- The bladed half of a suction fan's wheel: 2.5 l/s at 3.1 kPa, 20,000 rpm, anticlockwise seen from the motor.
- Datum: fan axis; z from the glass, with the motor at higher z.
- Air enters from below through an eye of R11.5.
- A separate shroud is welded to the blades' lower edges at z 32.2. Its rim, R34.6 inside, centres on the blade tips.
- A knurled brass insert joins it to the shaft: 5 mm across, z 33.5 to 41, with a groove in its middle.
- Housing: roof at z 41.7 with a 10.5 mm hole on the axis; the nearest wall is at R37.
- Torque 10.5 mN m; damp air up to 40 °C.
- 60,000 a year.

At R35 and 20,000 rpm the tip runs at 73 m/s. Density times speed squared is 6.4 kPa for air, and the 3.1 kPa asked for is about half of that, a fair share for blades that lean back. For the plastic the same sum, 1,360 x 73², gives a hoop stress near 7 MPa, which glass-filled nylon bears easily.

Nine blades, 5.5 mm high, sweep back by 62° from the eye to R34.6. Each is about 1.25 mm thick at the back plate and thins towards its welded edge, so the tool draws straight off. A flat edge would have nothing to start the ultrasonic weld that holds the shroud, so a pointed ridge runs along each one, 0.4 mm high and 0.8 mm wide, which stands below z 32.2 and melts away in welding. Until it melts, the shroud lies 0.4 mm low, and its rim, 0.5 mm high, would reach only 0.1 mm up the blade tips. The shroud's designer is asked for a rim of 0.9 mm, which centres it from the start and leaves the air 4.6 mm of the blades' height.

The back plate is 1.5 mm thick and leaves 2.5 mm to the roof. The hub is moulded round the insert, whose knurl takes the torque and whose groove takes the thrust. Below the plate the hub tapers by 10° and eases the air outwards; above it, its 8.5 mm end fits under the hole in the roof.

The model, in CadQuery:

```python
"""Impeller."""

import math
import cadquery as cq

DRAFT = 1
FINE_DRAFT = 0.6  # blades
IMPELLER_R, EYE_R, BLADES, BLADE_T, BLADE_SWEEP = 35, 11.5, 9, 1.1, 62
Z_SHROUD, SHROUD_T, BLADE_H, BACK_T = 31, 1.2, 5.5, 1.5
Z_BLADES = Z_SHROUD + SHROUD_T
Z_IMPELLER_HUB, IMPELLER_HUB_D = (33.5, 41), 8.5
INSERT_D, INSERT_BORE, INSERT_GROOVE = 5, 2.98, (1.1, 0.3)  # knurled brass in the hub
RIDGE_W, RIDGE_H = 0.8, 0.4  # along each blade's edge; it melts away as the shroud is welded on


def post(root, tip, d, draft=DRAFT):
    """A round post along Z, d across at its tip and wider at its root."""
    h = abs(tip - root)
    cone = cq.Solid.makeCone(d / 2 + h * math.tan(math.radians(draft)), d / 2, h, cq.Vector(0, 0, root), cq.Vector(0, 0, tip - root))
    return cq.Workplane(obj=cone)


def turned(profile):
    """A solid of revolution about Z from (radius, z) corners."""
    return cq.Workplane("XZ").polyline(profile).close().revolve(360, (0, 0, 0), (0, 1, 0))


def make_impeller_insert():
    """Its knurl carries the torque, its groove the thrust."""
    (low, high), (width, depth), r, bore = Z_IMPELLER_HUB, INSERT_GROOVE, INSERT_D / 2, INSERT_BORE / 2
    groove = (low + high - width) / 2
    return turned([(bore, low), (r, low), (r, groove), (r - depth, groove), (r - depth, groove + width), (r, groove + width), (r, high), (bore + 0.3, high), (bore, high - 0.3)])


def polar(r, degrees):
    return cq.Vector(r * math.cos(math.radians(degrees)), r * math.sin(math.radians(degrees)), 0)


back = Z_BLADES + BLADE_H
inner, outer = EYE_R + 0.5, IMPELLER_R - 1

# curved backwards for a fan that turns anticlockwise
start, middle, end = polar(inner, 0), polar((inner + outer) / 2, -0.6 * BLADE_SWEEP), polar(outer, -BLADE_SWEEP)
camber = cq.Edge.makeThreePointArc(start, middle, end)
center, radius = camber.arcCenter(), camber.radius()


def beside(point, distance):
    """The point of the camber, moved away from the camber's center."""
    return (point + (point - center).normalized() * distance).toTuple()[:2]


half = (BLADE_T + 0.15) / 2
blade = (
    cq.Workplane("XY", origin=(0, 0, back))
    .moveTo(*beside(start, half))
    .threePointArc(beside(middle, half), beside(end, half))
    .tangentArcPoint(beside(end, -half), relative=False)
    .threePointArc(beside(middle, -half), beside(start, -half))
    .tangentArcPoint(beside(start, half), relative=False)
    .close()
    .extrude(-BLADE_H, taper=FINE_DRAFT)
)

across = (start - center).normalized()
ridge_plane = cq.Plane(origin=(inner, 0, Z_BLADES), xDir=across, normal=across.cross(cq.Vector(0, 0, 1)))
ridge = (
    cq.Workplane(ridge_plane)
    .polyline([(-RIDGE_W / 2, 0), (RIDGE_W / 2, 0), (0, -RIDGE_H)])
    .close()
    .revolve(math.degrees(camber.Length() / radius), (-radius, 0, 0), (-radius, -1, 0))  # it follows the blade's camber
)
blade = blade.union(ridge)

impeller = (
    cq.Workplane("XY", origin=(0, 0, back))
    .circle(IMPELLER_R)
    .extrude(BACK_T)
    .union(post(back, Z_IMPELLER_HUB[0], IMPELLER_HUB_D - 1, 10))
    .union(post(back + BACK_T, Z_IMPELLER_HUB[1], IMPELLER_HUB_D))
)
for k in range(BLADES):
    impeller = impeller.union(blade.rotate((0, 0, 0), (0, 0, 1), 360 * k / BLADES))

insert_core = (
    cq.Workplane("XY", origin=(0, 0, Z_IMPELLER_HUB[0]))
    .circle((INSERT_D - 1) / 2)
    .extrude(Z_IMPELLER_HUB[1] - Z_IMPELLER_HUB[0])
)
result = impeller.cut(make_impeller_insert().union(insert_core))
```
